The core of a milliamp leakage sensor is a ring of nickel-iron strip, 15.85 mm outside, 13.85 mm inside and 3.2 mm high, which loses permeability if it is squeezed. Two identical parts, 600,000 a year in all, must enclose it so that 1,000 turns of 0.08 mm enamelled wire can be wound tightly over them without straining the core or being cut by its edges. The winding builds up 0.6 mm on every face, and the finished coil goes over a sleeve of 11.25 mm and into a bay of 18.7 mm diameter.

Winding tension has to end in the case and never reach the core. Each cup is a ring-shaped trough, injection-moulded in nylon, and two of them meet rim to rim round the core. The winding itself holds them together.

The groove is 16.0 mm outside and 13.7 mm inside, which leaves the core 0.075 mm free at each wall. Two grooves of 1.65 mm make 3.3 mm of height for a 3.2 mm core, so it lies loose in every direction.

Walls and floor are all 0.6 mm. The core is only 1.0 mm wide radially, so in the same space 0.1 mm more on each wall would cost it a fifth of its section.

Outside, the cup measures 17.2 mm and its hole 12.5 mm. With 0.6 mm of wire added, the coil still passes over the sleeve and into the bay. The edges where the wire turns are rounded to 0.4 mm, five times the wire's diameter.

The model, in FreeCAD:

```python
"""Core cup. Two cups case the sensing core, so that the winding neither strains it nor is cut by it."""

import FreeCAD as App
import Part
from FreeCAD import Vector

CORE_ID = 12.5
CORE_OD = 17.2
CORE_H = 3.2
CUP_T = 0.6
CUP_H = CORE_H / 2 + 0.05 + CUP_T


def make_tube(outer, inner, length):
    return Part.makeCylinder(outer / 2, length).cut(Part.makeCylinder(inner / 2, length))


cup = make_tube(CORE_OD, CORE_ID, CUP_H)
cup = cup.makeFillet(0.4, [e for e in cup.Edges if e.CenterOfMass.z < 0.01])
groove = make_tube(CORE_OD - 2 * CUP_T, CORE_ID + 2 * CUP_T, CUP_H)
cup = cup.cut(groove.translated(Vector(0, 0, CUP_T)))

result = cup
Part.show(result)
```
